Job: join a hot plate's lid to its hinge pins, and stop the lid when it is open at 100°. There are two per lid, 1,000 a year.

Everything is measured from the pin axis with the lid shut. The lid's upright rear wall has its outer face 31 mm in front of the axis and runs from 8 mm below it to 24.5 mm above. Two M4 threads in the wall sit level with the axis, 64 mm apart.

Behind the lid stands a fixed bracket. Its two ears have inner faces 95 mm apart; a 2 mm washer goes inside each, and a 5 mm pin through each. Between the ears the bracket has an upright face, 10.5 mm in front of the axis, from 9.5 to 53.5 mm below it. That face is the place to stop against.

A 60 N push on the open lid acts 251 mm from the axis, and one hinge may have to take all of it. Heat and solvent vapour are present.

At 100° open, something must reach round behind the pin and land on the bracket's face. I let the two arms do it themselves. Each runs on 18.8 mm past the pin, and its lower corner, rounded to 1 mm, meets the face 16.5 mm below the axis. No separate stop is needed.

The leaf is a channel of 2.5 mm 304 sheet, laser-cut and bent. It is 90 mm wide outside, which leaves 2.5 mm each side for the 2 mm washer. The web is 29 mm high and lies flat on the lid's wall, with 4.5 mm holes for the two M4 screws.

The arms are deepest at the lid and taper toward the heel. If one hinge takes the whole push, each arm sees 60 x 251 / 2 = 7,530 N·mm. At the pin hole the arm is 18.7 mm deep with a section modulus of about 127 mm³, so the stress is about 60 MPa.

The part in OpenSCAD (millimetres):

```openscad
// Hinge leaf.

$fn = 96;
eps = 0.01;

CLEAR = 4.5;  // ISO 273 clearance hole, M4

LID_H = 34;
TRAY_D = 286;
LID_D = 250;
LID_T = 1.5;
HINGE_SCREWS = [-32, 32];
HINGE_T = 2.5;
HINGE_W = 100;
PIN_BACK = 13;
PIN_UP = 9.5;
EAR_R = 7.5;
EAR_GAP = 2.5;
OPEN = 100;
HEEL_R = 1;
HEEL = HEEL_R + (PIN_BACK - HINGE_T - HEEL_R - (EAR_R - HEEL_R) * sin(OPEN)) / -cos(OPEN);
PIN_HOLE = 5.2;

wall = (LID_D - TRAY_D) / 2 - PIN_BACK;
top = LID_H - 2 * LID_T - PIN_UP;

// Rectangle standing on y = 0, with its two lower corners rounded.
module trough(width, height, r) {
    hull() {
        for (x = [-1, 1])
            translate([x * (width / 2 - r), r]) circle(r);
        translate([-width / 2, r]) square([width, height - r]);
    }
}

// Section of a bent sheet, open towards +y.
module channel(t, width, height) {
    difference() {
        trough(width, height, 2 * t);
        translate([0, t]) trough(width - 2 * t, height - t + eps, t);
    }
}

// Side view, with the pin at the origin.
module ear() {
    difference() {
        // the heel behind the pin stops the open lid
        hull() {
            offset(r = HEEL_R) offset(delta = -HEEL_R)
                polygon([[wall, -EAR_R], [HEEL, -EAR_R], [HEEL, 2], [wall + 10, top], [wall, top]]);
            translate([wall - eps, -EAR_R]) square([10 + eps, top + EAR_R]);
        }
        circle(d = PIN_HOLE);
    }
}

module leaf() {
    difference() {
        intersection() {
            translate([0, wall, -EAR_R - eps])
                linear_extrude(top + EAR_R + 2 * eps)
                    channel(HINGE_T, HINGE_W - 2 * (HINGE_T + EAR_GAP), HEEL - wall + eps);
            rotate([90, 0, 90])
                linear_extrude(HINGE_W, center = true) ear();
        }
        for (x = HINGE_SCREWS)
            translate([x, wall - eps, 0])
                rotate([-90, 0, 0]) cylinder(d = CLEAR, h = HINGE_T + 2 * eps);
    }
}

leaf();
```
